A wind-up figure shuffles on four small rollers that may turn forward only. We need the roller body, 120,000 a year.

Datum is its axle, a fixed 1.6 mm steel rivet 3.5 mm above the table, midway between two steel cheeks 5.2 mm apart. A tyre cut from rubber tube, 4 mm bore, 7 mm outside and 2.5 mm wide, is stretched onto your part; only the tyre may touch the table. A steel pawl is hinged 4.3 mm aft of the axle and 4.7 mm above it. Its nose rests on the roller by its own weight, from 0.9 to 2.4 mm to the right of the middle, seen facing forward, and must stop it rolling back.

One roller may carry 0.5 N and hold 0.7 N of push at the table. Each step is 11 mm long, and slack before the pawl catches is lost from it. The roller runs dry.

Acetal runs dry on a steel rivet, and a mould gives hub and ratchet in one piece, which settles the process at 120,000 a year.

The ratchet has 16 saw teeth, 0.5 mm deep, with radial locking faces. One tooth is 22.5°, or 1.4 mm at the tyre, so at most about an eighth of a step is lost. It is 6.2 mm across and 1.4 mm wide, on the pawl's side. The stretched tyre is about 7.2 mm, so the teeth clear the table by at least 0.4 mm.

The hub is 4.3 mm, which stretches the 4 mm tyre bore enough to grip. A 0.3 mm chamfer leads the tyre on, and the ratchet's face stops it.

Overall width is 4.8 mm, leaving 0.4 mm between the cheeks. On the ratchet side a 2.8 mm boss stands out 0.5 mm. It keeps teeth and gate mark off the cheek. The bore is 1.7 mm.

CAD program (CadQuery, mm):

```python
"""Roller. A hub for the tyre, and beside it a ratchet that stays clear of the floor. Z runs along the axle to the figure's left, from midway between the cheeks."""

import math
import cadquery as cq

LEAD = 0.3
PLAY = 0.1
ROLLER_WIDTH = 4.8
ROLLER_HUB = 4.3
ROLLER_BOSS_D, ROLLER_BOSS = 2.8, 0.5  # keeps the ratchet and its gate mark off the cheek
BAND_D, BAND_WIDTH, BAND_TEETH, BAND_TOOTH = 6.2, 1.4, 16, 0.5  # the ratchet beside a roller's tyre
BAND_BACK = ROLLER_BOSS - ROLLER_WIDTH / 2
RIVET_D = 1.6
RIVET_HOLE = RIVET_D + PLAY


def polar(radius, angle):
    return radius * math.cos(math.radians(angle)), radius * math.sin(math.radians(angle))


def band_outline():
    """Saw teeth, which the pawl locks against rolling back."""
    pitch, tip = 360 / BAND_TEETH, BAND_D / 2
    return [polar(r, k * pitch + a) for k in range(BAND_TEETH) for r, a in ((tip - BAND_TOOTH, -2), (tip, -2), (tip, 2), (tip - BAND_TOOTH, pitch - 5))]


roller = (
    cq.Workplane("XY", origin=(0, 0, BAND_BACK))
    .polyline(band_outline())
    .close()
    .extrude(BAND_WIDTH)
    .union(cq.Workplane("XY", origin=(0, 0, BAND_BACK)).circle(ROLLER_HUB / 2).extrude(ROLLER_WIDTH - ROLLER_BOSS))
    .union(cq.Workplane("XY").cylinder(ROLLER_WIDTH, ROLLER_BOSS_D / 2))
    .faces(">Z")
    .workplane(origin=(0, 0, 0))
    .hole(RIVET_HOLE)
)
roller = roller.faces(">Z").edges().chamfer(LEAD)
roller = roller.faces("|Z").faces(">Z[-2]").edges("%CIRCLE").fillet(0.3)

result = roller
```
